This is the left side of the cover on a router's head. Coordinates are (y, z): y backward from the fixed column's front face, z up from its lower end. The column is 156 mm wide and 373 high, and the cheek's outer face lies flush with its side.

End plates 12 mm thick, 1.2 mm inside that face, have M4 threads at (-25, -6), (-25, 379) and (26, 379). The hood's sheet runs over the top through (146, 441), (146, 469), (117, 488), (-15, 488), (-52, 460) and (-52, 356), and joins the cheek. Behind, the edge must stay above (52, 373) and (52, 409).

Below the hood a folded cloth cover, 148 wide, closes the front. Its folds reach y = -49.5 and must not bulge out. A moving plate passes in front at y = -54, on a boss 116 wide. Dust and vibration only; 300 a year.

The 1.2 mm between the end plates and the column's side sets the sheet: 1.2 mm DC01, cut by laser and bent.

Its upper part follows the hood's line, with corners rounded to 2.4 mm like the outside of the hood's bends, so the two can be welded along a closed edge and powder coated together. Below, it runs down beside the cloth cover to the foot of the lower end plate.

The front edge is bent inward to a lip 8 mm wide. The lip covers 4 mm of the cloth's edge and holds the folds in. Its inner face clears them by 1.3 mm, its outer face clears the moving plate by 2, and the boss passes 12 mm away. The bend also stiffens the long narrow strip.

Three 4.5 mm holes take the M4 screws, so hood and cheeks lift off as one piece.

The part in build123d (millimetres):

```python
"""Left cheek."""

from collections import namedtuple
from build123d import *

SHEET = 1.2
PLATE_T = 12
Z_BASE_H = 373
HOOD_LINE = [(146, 441), (146, 469), (117, 488), (-15, 488), (-52, 460), (-52, 356)]
CHEEK_LINE = [(0, -PLATE_T), (0, Z_BASE_H), (52, Z_BASE_H), (52, 409)]
HOOD_Y = HOOD_LINE[-1][0]
CHEEK_LIP = 8
PITCH = {3: 0.5, 4: 0.7, 5: 0.8, 6: 1, 8: 1.25, 10: 1.5, 12: 1, 16: 2}  # M12 is a fine thread
CORE = {3: 2.5, 4: 3.3, 5: 4.2, 6: 5, 8: 6.8, 10: 8.5, 12: 11, 16: 14}
CLEAR = {3: 3.4, 4: 4.5, 5: 5.5, 6: 6.6, 8: 9, 10: 11}
COUNTERBORE = {3: 6, 4: 8, 5: 9.5, 6: 11, 8: 14.5, 10: 17.5}
UP = (0, 0, 1)
Bore = namedtuple("Bore", "kind at along d depth through sink", defaults=(True, 0))


def plain(points, along, d, depth, through=True):
    return [Bore("plain", p, along, d, depth, through) for p in points]


def drill(holes):
    """Cuts a list of holes from the part that is being built."""
    cutters = []
    for kind, at, along, d, depth, through, sink in holes:
        steps = [(d, 0), (d, depth)]
        if kind == "tapped" and not through:
            steps += [(CORE[d], depth), (CORE[d], depth + 3 * PITCH[d])]
        elif kind == "counterbored":
            steps = [(COUNTERBORE[d], 0), (COUNTERBORE[d], sink), (CLEAR[d], sink), (CLEAR[d], depth)]
        elif kind == "countersunk":
            steps = [(2.24 * d, 0), (CLEAR[d], 1.12 * d - CLEAR[d] / 2), (CLEAR[d], depth)]
        outline = Wire.make_polygon([(0, 0, 0), *[(w / 2, 0, z) for w, z in steps], (0, 0, steps[-1][1])])
        cutters.append(Plane(at, z_dir=along) * Solid.revolve(Face(outline), 360, Axis.Z))
    add(cutters, mode=Mode.SUBTRACT)


def folded(line, t):
    """The section of a sheet that lies to the left of a line, bent at each corner with an inner radius of t."""
    points = [Vector(p) for p in line]
    ways = [(b - a).normalized() for a, b in zip(points, points[1:])]
    normals = [Vector(-w.Y, w.X) for w in (ways[0], *ways, ways[-1])]
    others = [p + (a + b) * t / (1 + a.dot(b)) for p, a, b in zip(points, normals, normals[1:])]
    with BuildSketch() as section:
        Polygon(*points, *others[::-1], align=None)
        for k in range(1, len(points) - 1):
            radii = (2 * t, t) if ways[k - 1].cross(ways[k]).Z > 0 else (t, 2 * t)
            for corner, radius in zip((points[k], others[k]), radii):
                fillet(section.vertices().sort_by_distance(corner)[0], radius)
    return section.sketch


HOOD_SCREWS_TOP, HOOD_SCREWS_LOW = (-25, 26), (-25,)


def cheek_holes(side):
    places = [(y, Z_BASE_H + PLATE_T / 2) for y in HOOD_SCREWS_TOP] + [(y, -PLATE_T / 2) for y in HOOD_SCREWS_LOW]
    return plain([(0, y, z) for y, z in places], (-side, 0, 0), CLEAR[4], SHEET)


def cheek():
    """The hood's right side, outer face on x = 0. It runs down beside the bellows, which its lip keeps in."""
    brow = HOOD_LINE[-1][1]
    with BuildPart() as side:
        with BuildSketch(Plane.YZ) as outline:
            Polygon(*CHEEK_LINE, *HOOD_LINE, (HOOD_Y + 4, brow), (HOOD_Y + 4, -PLATE_T), align=None)
            fillet([v for v in outline.vertices() if v.Y > HOOD_LINE[0][1] + 1], 2 * SHEET)
        extrude(amount=-SHEET)
        extrude(Plane.XY.offset(-PLATE_T) * folded([(-CHEEK_LIP, HOOD_Y), (0, HOOD_Y), (0, HOOD_Y + 10)], SHEET), brow + PLATE_T - 1.5, UP)
        drill(cheek_holes(1))
    return side.part


with BuildPart() as side:
    add(cheek())
    mirror(about=Plane.YZ, mode=Mode.REPLACE)

result = side.part
```
